- Holds one thruster of an underwater drone to bosses in its shell.
- Datum: midway between the two bosses, on their level tops; x toward the thruster, z up, y to the left looking along x.
- Bosses: 6.2 mm across at y = ±7.5, for 2.9 mm screws. Each has a supporting rib from x = -6 to +9.
- Thruster's foot: a flat face rising at 73.3° from level and leaning toward +x. M3 threads at (16.2, -6.8, 17.5) and (18.1, 6.8, 23.7).
- The foot is 24 mm wide and bears up to 13.5 mm either side of the line through its threads.
- The motor's 3.2 mm lead leaves the foot at (14.1, 5.1, 10.2). Its moulded plug, 9.6 mm across, must pass.
- Thrust: 30 N either way, parallel to the foot's face and 42 mm from it.
- Constant sea water; 4,000 a year.

Thrust acts 42 mm off the foot's face, so the sheet sees a bending moment of 30 x 42 = 1.26 N m. The plug needs a 10 mm hole, whose edge a split bush then covers to spare the lead. In a leg 26 mm wide that leaves 16 mm of metal. At 2 mm thick the stress there is 1,260 / (16 x 2² / 6) = 118 MPa. Stainless 316 yields at about 200 MPa and needs no coating in the sea. Salt water that stands in crevices can still pit it, here under the foot, the bush and the screw heads. A rinse in fresh water after each dive slows this, and these places must be looked at whenever the shell is open.

One bend of 73.3° brings the leg flat onto the foot. The inner bend radius equals the thickness, and the lead's hole stays 2.7 mm clear of the bend. The two foot holes sit askew on the leg, because the thruster is canted; the laser places them without a special tool. The leg runs 13 mm past the farther hole, so the foot bears on both sides of its threads. The flange is 17 mm long and ends with the ribs.

The part in build123d (millimetres):

```python
"""Left rear bracket.

The origin is its outer corner, where the undersides of flange and leg would meet: 11 mm along x from the brief's datum, with the same axes.
"""

import math
from build123d import *

CANT = 30
FRONT_AT, MIDDLE_AT, REAR_AT = (124.5, 125.4, 18), (110, 225.6, 46), (85, 316.7, -12)
MIDDLE_PYLON, REAR_PYLON = 57, 125  # degrees below level; degrees forward from outboard
FOOT_X = (38, 42.2)
FOOT_SCREW = (7.5, -7.5)
LEAD_Z = -19.5
BRACKET_T, BRACKET_W, BRACKET_FLANGE, BRACKET_SCREWS = 2, 26, 17, (11, 7.5)
BRACKET_Z = {"front": 24, "middle": 24, "rear": -27}
BRACKET_REACH = {"front": 11.5, "middle": 5, "rear": 13}  # past the last screw, so that the foot bears on both sides of its inserts
BUSH_D = 10
SIDES = (1, -1)


def sind(a):
    return math.sin(math.radians(a))


def cosd(a):
    return math.cos(math.radians(a))


def tand(a):
    return math.tan(math.radians(a))


def thruster_plane(station, side=1, toward_pylon=True):
    """Origin in the middle of the duct, z toward the cone, x toward the pylon or else outboard."""
    at, axis, outboard, pylon = {
        "front": (FRONT_AT, (-sind(CANT), 0, cosd(CANT)), (cosd(CANT), 0, sind(CANT)), (-cosd(CANT), 0, -sind(CANT))),
        "middle": (MIDDLE_AT, (0, 1, 0), (1, 0, 0), (-cosd(MIDDLE_PYLON), 0, -sind(MIDDLE_PYLON))),
        "rear": (REAR_AT, (sind(CANT), 0, cosd(CANT)), (cosd(CANT), 0, -sind(CANT)), (cosd(REAR_PYLON) * cosd(CANT), -sind(REAR_PYLON), -cosd(REAR_PYLON) * sind(CANT))),
    }[station]
    at, axis, across = ((side * x, y, z) for x, y, z in (at, axis, pylon if toward_pylon else outboard))
    return Plane(at, x_dir=across, z_dir=axis)


def bracket_plane(station, side=1):
    """Origin on a bracket's outer corner, x from its flange toward the thruster, z toward its leg."""
    thruster = thruster_plane(station, side)
    foot, facing, level = thruster.from_local_coords((FOOT_X[1], 0, FOOT_SCREW[1])), thruster.x_dir, BRACKET_Z[station]
    out = Vector(-facing.X, -facing.Y, 0).normalized()
    corner = Vector(foot.X, foot.Y, level) - out * ((level - foot.Z) * facing.Z / out.dot(facing))
    return Plane(corner, x_dir=out, z_dir=(0, 0, math.copysign(1, foot.Z - level)))


def foot_screws(x=FOOT_X[1]):
    return [Plane((x, way * FOOT_SCREW[0], FOOT_SCREW[1]), x_dir=(0, 1, 0), z_dir=(1, 0, 0)) for way in SIDES]


def folded(t, base, legs):
    """A sheet piece: its base on XY, and legs (x of the edge, way along x, width, angle, outline) bent up at a radius of one thickness."""
    with BuildPart() as part:
        extrude(base, amount=t, dir=(0, 0, 1))
        for x, way, width, angle, outline in legs:
            place, hinge = Pos(x, 0, 0) * Rot(0, 0, 90 - 90 * way), Axis((0, 0, 2 * t), (0, -1, 0))
            with BuildPart(mode=Mode.PRIVATE) as bend:
                with BuildSketch(Plane.YZ):
                    Rectangle(width, t, align=(Align.CENTER, Align.MIN))
                revolve(axis=hinge, revolution_arc=angle)
            add([bend.part.moved(place), Solid.extrude(outline.face(), (0, 0, t)).rotate(hinge, angle).moved(place)])
    return part.part


def tongue(length, width, holes=(), root=0, corner=3):
    """A leg's outline from x = root, round at its free end, with holes (x, y, diameter)."""
    with BuildSketch() as outline:
        with Locations((root + length / 2, 0)):
            Rectangle(abs(length), width)
        fillet(outline.vertices().group_by(Axis.X)[-1 if length > 0 else 0], corner)
        for x, y, d in holes:
            with Locations((x, y)):
                Circle(d / 2, mode=Mode.SUBTRACT)
    return outline.sketch


def bracket_sheet(station, side=1):
    """Thickness, flange and leg of the bracket between a thruster's foot and the shell."""
    plane, thruster = bracket_plane(station, side), thruster_plane(station, side)
    spots = [plane.to_local_coords(thruster.from_local_coords(p)) for p in (*(at.origin for at in foot_screws()), (FOOT_X[1], 0, LEAD_Z))]
    angle = math.degrees(math.atan2(spots[0].Z, spots[0].X))
    setback = 2 * BRACKET_T * tand(angle / 2)
    *screws, lead = [(math.hypot(p.X, p.Z) - setback, p.Y) for p in spots]
    ways = {"front": [(*lead, 8)], "middle": [(lead[0], way * (abs(lead[1]) + 1), BUSH_D + 1) for way in SIDES], "rear": [(*lead, BUSH_D)]}[station]
    flange = tongue(setback - BRACKET_FLANGE, BRACKET_W, [(-BRACKET_SCREWS[0], way * BRACKET_SCREWS[1], 3.4) for way in SIDES], -setback)
    leg = tongue(max(x for x, _ in screws) + BRACKET_REACH[station], BRACKET_W, [*((x, y, 3.4) for x, y in screws), *ways])
    return BRACKET_T, flange, [(-setback, 1, BRACKET_W, angle, leg)]


result = folded(*bracket_sheet('rear'))
```
